The battery of a small quadcopter is strapped up against the underside of a flat plate, where screw ends stick out. Something must keep the soft pack off them and stop it sliding. 500 a year.

Datum: plate centre, x along the pack.
- Screws at (±12.75, ±12.75) end 1 mm below the plate. Each sits in a nut flange 4.6 mm across and 0.8 mm high.
- The strap, 12 mm wide, passes at y = ±15.2, centred on x = 0.
- The plate has four cooling windows of 9 x 11 mm, centred at (±5.5, ±6.5), to be left mostly open.
- Packs weigh 60 g and are pressed up with as much as 50 N.
- A punctured pack can burn.

Clearance to the screw tips comes first. A pad 3 mm thick leaves 2 mm between tip and pack. Even half of its 350 mm² of rubber would carry 50 N at 0.3 MPa, which takes up little of that.

The rubber belongs where the danger is. A ring 9 mm across surrounds each nut, and its 5 mm hole clears the 4.6 mm flange. Two 3 mm bars join the rings across the pack, and one 3 mm spine joins the bars, so the pad is handled and stuck on as a single piece. The windows stay mostly open, and the strap runs between the rings.

EPDM grips the pack's wrapping and stands weather. The pad is laser-cut from self-adhesive sheet, which needs no tool and no separate glue.

The part in CadQuery (millimetres):

```python
"""Battery pad. Its upper face is self-adhesive and meets the plate; z = 0 is the face toward the pack, and x runs along the pack, which lies across the two bars."""

import cadquery as cq

STACK_PITCH = 25.5  # the 25.5 mm pattern of all-in-one boards
PAD_T, PAD_RING, PAD_HOLE, PAD_BAR, PAD_SPINE = 3, 9, 5, 3, 3

spine = cq.Workplane("XY").rect(STACK_PITCH, PAD_SPINE).extrude(PAD_T)
bars = (
    cq.Workplane("XY")
    .rarray(STACK_PITCH, 1, 2, 1)
    .rect(PAD_BAR, STACK_PITCH)
    .extrude(PAD_T)
)
rings = (
    cq.Workplane("XY")
    .rarray(STACK_PITCH, STACK_PITCH, 2, 2)
    .circle(PAD_RING / 2)
    .extrude(PAD_T)
)
holes = (
    cq.Workplane("XY")
    .rarray(STACK_PITCH, STACK_PITCH, 2, 2)
    .circle(PAD_HOLE / 2)
    .extrude(PAD_T)
)

pad = (
    spine.union(bars)
    .union(rings)
    .edges("|Z")
    .filter(lambda e: abs(e.Center().y) < STACK_PITCH / 2 - 1)
    .fillet(1.5)
    .cut(holes)
)

result = pad
```
